This conductor takes 250 A from a braided connector to an M8 cable terminal, passing through a current transformer on the way. With y zero at the breaker's middle and negative toward the load, the connector is clamped under it by an M5 screw at y -20.5, the transformer's bore narrows to 15.2 x 5.2 mm and runs from y -56.4 to -26, an M4 screw from behind holds it at y -62, and the terminal bolt is at y -72.5. The terminal needs a face 20 mm wide, the case ends at y -82.5, and the transformer is slid on from the connector's end. Three go in each of 60,000 breakers a year.

All the joints can lie in one plane, so the part stays flat and needs no bends. It is blanked from 5 mm copper and silver plated for its bolted joints.

The bar is 15 mm wide through the transformer, which leaves 0.1 mm a side in the bore and gives 250 / 75 = 3.3 A/mm². It widens to 20 mm between y -64 and -66, outside the transformer, for the cable lug.

An 8.5 mm hole clears the terminal bolt. The M4 and M5 holes are tapped in the copper itself, so neither screw needs a loose nut. The M4 hole lies in the narrow part and leaves 55 mm², or 4.5 A/mm², the highest density outside the clamped joints. The corners at both ends have 2 mm radii.

The model, in CadQuery:

```python
"""Load conductor."""

import cadquery as cq

PAD_END = 82
BOLT_Y = 72.5
LINE_W = 20
LOAD_T, LOAD_W = 5, 15
STRAP_Y = 62
LAP_Y = -20.5
LAP_L = 10

NECK_Y = -64

half = [(LINE_W / 2, -PAD_END), (LINE_W / 2, -66), (LOAD_W / 2, NECK_Y), (LOAD_W / 2, LAP_Y + LAP_L / 2)]

# every corner is rounded except the two where the pad meets the neck
body = (
    cq.Workplane("XY")
    .polyline(half + [(-x, y) for x, y in half[::-1]])
    .close()
    .extrude(LOAD_T)
    .edges("|Z")
    .filter(lambda e: abs(e.Center().y - NECK_Y) > 0.1)
    .fillet(2)
)

result = (
    body.faces(">Z")
    .workplane(origin=(0, 0, 0))
    .pushPoints([(0, -BOLT_Y)])
    .hole(8.5)
    .pushPoints([(0, -STRAP_Y)])
    .hole(4)
    .pushPoints([(0, LAP_Y)])
    .hole(5)
)
```
